Please close the operator's end of a machine plinth. The plinth is a folded deck of 3 mm stainless sheet, 584 mm wide and 150 mm high, open below; its upper corners have an outside radius of 7 mm. Your part covers the deck's end edge and stays flush with its outside.

Two floor brackets are screwed to the outer face, centred 205 mm to each side of the middle. One anchor holds each to the floor, 50 mm out from that face. Each has two M6 screws, 22 mm apart on a level line 23 mm above the floor. They go in from outside, and nobody can reach a nut behind. One bracket may pull with 1 kN, up or down.

Feet and hands touch the edges, and the floor is hosed. Thirty a year.

This is a flat cover that also anchors one end of the machine. I cut it by laser from 6 mm 304, twice as thick as the deck but of the same steel, so that the two weld well and nothing rusts. The outline is 584 x 150 mm with 7 mm upper corners, which follows the folded deck.

The screws need threads that work from one side. Four holes are tapped M6, at 194 and 216 mm from the middle on each side and 23 mm up. The plate gives each screw 6 mm of thread, as much as its own diameter, so no rivet nuts are needed. With 1 kN shared by two screws, each hole sees 500 N on 6 x 6 mm, about 14 MPa, which is little.

Bending is what sets the thickness. The anchor is 50 mm out, so 1 kN can tilt the bracket with 50 N m. Even if 100 mm of the sheet's width shares that, a plate of the deck's 3 mm would see 6 x 50 000 / (100 x 3²) = 333 MPa, and 304 yields at about 210. At 6 mm it is 83 MPa. The plate grows inward, so I ask the deck's designer to cut the deck 3 mm shorter at this end, which keeps the plinth's length.

The cut edges are broken by 0.3 mm on both faces. The plate is too long for our tumbler, so that is done by brushing.

CAD program (FreeCAD, mm):

```python
"""Plinth end."""

import math
import FreeCAD as App
import Part
from FreeCAD import Vector

EDGE_BREAK = 0.3  # cut edges that a hand meets are broken: small pieces are tumbled, large ones brushed
PLINTH_W = 584
PLINTH_H = 150
DECK_T = 3
DECK_R = 4
END_T = 6  # thicker than the deck, because the brackets bend it
BRACKET_SCREWS = 22
BRACKET_Z = 23
END_BRACKETS = 205


def cut_edges(sheet, t):
    """The square edges that the laser leaves on both faces of a sheet t thick, without those of its round holes."""
    return [e for e in sheet.Edges if len(e.Vertexes) == 2 and not math.isclose(e.Length, t, abs_tol=1e-4)]


brushed = True

half = PLINTH_W / 2
plate = Part.makeBox(PLINTH_W, PLINTH_H, END_T, Vector(-half, 0, 0))
top_corners = [e for e in plate.Edges if math.isclose(e.Length, END_T, abs_tol=1e-4) and e.CenterOfMass.y > PLINTH_H / 2]
plate = plate.makeFillet(DECK_R + DECK_T, top_corners)
for side in (-1, 1):
    for k in (-1, 1):
        x = side * END_BRACKETS + k * BRACKET_SCREWS / 2
        plate = plate.cut(Part.makeCylinder(3, END_T + 2, Vector(x, BRACKET_Z, -1)))  # tapped M6: cut at 5 mm, drawn at the thread's diameter
if brushed:
    plate = plate.makeChamfer(EDGE_BREAK, cut_edges(plate, END_T))

result = plate
Part.show(result)
```
